- Job: the larger gear of the last compound pair in a 20 kg cm servo.
- Driven by a steel pinion of 9 teeth, module 0.4, 20 degrees, profile shift 0.5, tip 4.7 mm, on an axis 8.79 mm away. The ratio is 34:9.
- Sits on the end of a 10-tooth steel pinion of module 0.5 and shift 0.5, whose teeth are turned down there to 5.9 mm. It must pass on 0.69 N m without slipping.
- Tooth load at stall: about 100 N. Free speed: about 205 rpm, greased.
- Room: 3.3 mm of height between the gear below and the cover's bearing seat above. A 6.6 mm shaft stands 10.65 mm from the wheel's axis.
- Stripped gears are one reason for returns, so the teeth must outlast a stall.
- 100,000 a year.

With running gaps above and below, 3.3 mm of room leaves a wheel 2.4 mm thick. Its teeth then see 100 / (2.4 x 0.4) = 104 MPa, and with a form factor of about 0.37 some 280 MPa at the root before any notch effect. That is too close to brass's yield, so the wheel is case-hardening steel.

The 34 teeth need no profile shift, as the pinion's own shift already gives the 8.79 mm. The tip circle of 14.35 mm clears the neighbouring shaft by 10.65 - 7.18 - 3.3 = 0.17 mm.

The hole copies the pinion's turned-down teeth, 0.015 mm tight on the flanks and free at the roots. Ten teeth share the torque, so it doesn't hang on friction. A 120 degree countersink on one face leads the pinion in.

The blank is turned and broached first, then hobbed on an arbor in that hole, so that the teeth run true to it.

The part in build123d (millimetres):

```python
"""Wheel 3, drawn upside down: its countersunk face, on top here, faces the gear below in the servo."""

import functools
import math
from collections import namedtuple
from build123d import *

Gear = namedtuple("Gear", "module teeth shift tip thinning", defaults=[0.02])
PRESSURE_ANGLE = 20
WHEEL_3 = Gear(0.4, 34, 0, 14.35)
PINION_3 = Gear(0.5, 10, 0.5, 6.4, 0.01)


def involute(angle):
    return math.tan(angle) - angle


def root_d(gear):
    return gear.module * (gear.teeth - 2.5 + 2 * gear.shift)


BREAK = 0.1
WHEEL_3_T = 2.4
STUB_CUT = 0.25  # a pinion's teeth are turned down so far where they key into its wheel
STUB_GRIP, STUB_ROOT_PLAY = 0.015, 0.2  # they are so much thicker than the wheel's splined hole, and free at their roots
STUB_SINK_ANGLE = 120  # the hole's mouth is countersunk
DOWN = (Align.CENTER, Align.CENTER, Align.MAX)


def polar(radius, degrees):
    return radius * math.cos(math.radians(degrees)), radius * math.sin(math.radians(degrees))


def tan(degrees):
    return math.tan(math.radians(degrees))


def half_tooth(gear, radius):
    """Half the angle that an involute tooth takes up at this radius, in degrees."""
    pressure, pitch_r = math.radians(PRESSURE_ANGLE), gear.module * gear.teeth / 2
    there = math.acos(min(pitch_r * math.cos(pressure) / radius, 1))
    thickness = gear.module * (math.pi / 2 + 2 * gear.shift * math.tan(pressure)) - gear.thinning
    return math.degrees(thickness / (2 * pitch_r) + involute(pressure) - involute(there))


@functools.cache
def teeth(gear, root_play=0):
    """The outline of a spur gear, with a tooth on +x."""
    tip, root = gear.tip / 2, (root_d(gear) + root_play) / 2
    start = max(gear.module * gear.teeth / 2 * math.cos(math.radians(PRESSURE_ANGLE)), root)
    flank = [(r, half_tooth(gear, r)) for r in (start, (start + tip) / 2, tip)]
    left, right = ([polar(r, side * a) for r, a in flank] for side in (1, -1))
    with BuildSketch(mode=Mode.PRIVATE) as tooth:
        with BuildLine():
            Polyline(left[0], (0, 0), right[0])
            ThreePointArc(*right)
            ThreePointArc(right[2], (tip, 0), left[2])
            ThreePointArc(*left)
        make_face()
    with BuildSketch(mode=Mode.PRIVATE) as outline:
        Circle(root)
        with PolarLocations(0, gear.teeth):
            add(tooth.sketch)
    return outline.sketch


def stub_d(pinion):
    return pinion.tip - 2 * STUB_CUT


def splined_hole(pinion):
    """The hole of a wheel that grips the turned-down teeth of its pinion."""
    return teeth(pinion._replace(tip=stub_d(pinion) - STUB_GRIP, thinning=pinion.thinning + STUB_GRIP), STUB_ROOT_PLAY)


def mouth_d(pinion):
    return stub_d(pinion) + BREAK


def stub_seat(pinion, height):
    """The splined hole through a wheel, countersunk on top, where the pinion goes in."""
    with BuildPart(mode=Mode.PRIVATE) as seat:
        extrude(splined_hole(pinion), height)
        with Locations((0, 0, height)):
            Cone(root_d(pinion) / 2, mouth_d(pinion) / 2, (mouth_d(pinion) - root_d(pinion)) / 2 / tan(STUB_SINK_ANGLE / 2), align=DOWN)
    return seat.part


gear = WHEEL_3
thickness = WHEEL_3_T
pinion = PINION_3

with BuildPart() as wheel:
    extrude(teeth(gear), thickness)
    add(stub_seat(pinion, thickness), mode=Mode.SUBTRACT)

result = wheel.part
```
